A red lamp inside a small quadcopter must show through its tail, while the inside stays hidden. The window fills a notch in the top shell, measured with x from the centre line, y to the nose and z up from the feet: open below at z 21.4, closed above at z 27.45, 12.2 mm wide at the top and 12.8 mm at the mouth, with the tail's gently curved face at y -42.1 in the middle. Two 1.6 mm pegs reach down from z 27.3 to 25.75 at (±3, -38.3), ledges at y -41.2 stand behind the notch's edges against a finger's push, the battery passes below z 21.2, and 200,000 windows are needed a year.

Smoked polycarbonate passes the red light, hides the inside and stands a knock; at this volume it is moulded. The pane's face is curved much like the tail and stands about 0.6 mm proud of it, and its back is flat, so it is 1.05 mm thick at the sides and about 1.4 mm in the middle. Its sides lean with the notch, from 11.9 mm wide at the top to 12.5 mm at the foot, which leaves about 0.15 mm of gap all the way down.

Glue on the pane's edges would show, so a 1.05 mm shelf runs inward from its top to the pegs. Its two 1.7 mm holes leave 0.05 mm round each peg for glue, and widen at the top to take the surplus. The shelf is 0.9 mm narrower than the pane on each side, so the pane's edges are free to rest against the ledges when someone presses on it.

The model, in FreeCAD:

```python
"""Tail window."""

import math
import FreeCAD as App
import Part
from FreeCAD import Vector

WALL = 1.05
DRAFT = 1.5
SHUT_OFF = 3  # the lean of an opening's edges, along which the mould's halves shut on each other
SEAM = 21.4
WAIST = 13.5
TAIL_Y, TAIL_CORNER_Y, TAIL_R = -42.6, -41.1, 80
TAIL_WINDOW = (12, 27.3, 43, 38.3)  # width at its shelf, top, and how far its face and its pegs lie from the middle
WINDOW_T = 1.05
WINDOW_LEDGE = 0.9
WINDOW_PEG_X = 3
WINDOW_PEG_D = 1.6
GLUE_GAP = 0.1


def lean(height, angle):
    return abs(height) * math.tan(math.radians(angle))


def end_face(z, y, half, depth, inset=0.0, spare=0.0):
    """Outline at height z of a piece that closes the tail: its face is curved like the tail and stands at y; depth is its thickness at the sides.

    It is moved in by inset, and its sides are moved out by spare."""
    slope = (TAIL_CORNER_Y - TAIL_Y) / WAIST
    angle = math.atan(slope)
    radius = 0.9 * min(half / slope, TAIL_R) - inset
    back = y + half * slope + depth - inset
    tip = y + inset / math.cos(angle)
    side = half + spare - inset
    x = radius * math.sin(angle)
    right = [Vector(x, tip + x * slope, z), Vector(side, tip + side * slope, z), Vector(side, back, z)]
    left = [Vector(-p.x, p.y, p.z) for p in reversed(right)]
    middle = Vector(0, tip + radius * (1 / math.cos(angle) - 1), z)
    arc = Part.Arc(left[-1], middle, right[0]).toShape()
    return Part.Wire([arc] + Part.makePolygon(right + left).Edges)


def window(width, top, face, pegs):
    """A pane under a shelf whose two holes are glued on the top shell's pegs; it looks toward -y, and its sides lean like its notch."""
    shelf = top - WALL
    half = width / 2
    foot_half = half + lean(shelf - SEAM, SHUT_OFF)
    top_inset = lean(WALL, SHUT_OFF)

    # the pane, wider than its notch
    foot = end_face(SEAM, -face - lean(shelf - SEAM, 1), foot_half, WINDOW_T, spare=1)
    head = end_face(shelf, -face, half, WINDOW_T, spare=1)
    rim = end_face(top, -face, half, WINDOW_T, top_inset, spare=1)
    pane = Part.makeLoft([foot, head], True, True).fuse(Part.makeLoft([head, rim], True, True))

    # the notch trims its sides
    y = -face - 1
    notch = Part.Face(Part.makePolygon([
        Vector(-foot_half, y, SEAM),
        Vector(foot_half, y, SEAM),
        Vector(half - top_inset, y, top),
        Vector(-half + top_inset, y, top),
        Vector(-foot_half, y, SEAM),
    ])).extrude(Vector(0, 5, 0))
    pane = pane.common(notch)

    # the shelf
    ledge = (0.5 - face, half - WINDOW_LEDGE, face - pegs + 0.8)
    pane = pane.fuse(Part.makeLoft([end_face(shelf, *ledge), end_face(top, *ledge, lean(WALL, DRAFT))], True, True))

    bore = (WINDOW_PEG_D + GLUE_GAP) / 2
    for x in (WINDOW_PEG_X, -WINDOW_PEG_X):
        hole = Part.makeCylinder(bore, WALL - 0.2, Vector(x, -pegs, shelf))
        hole = hole.fuse(Part.makeCone(bore, bore + 0.2, 0.2, Vector(x, -pegs, top - 0.2)))
        pane = pane.cut(hole)
    return pane.removeSplitter()


result = window(*TAIL_WINDOW)
Part.show(result)
```
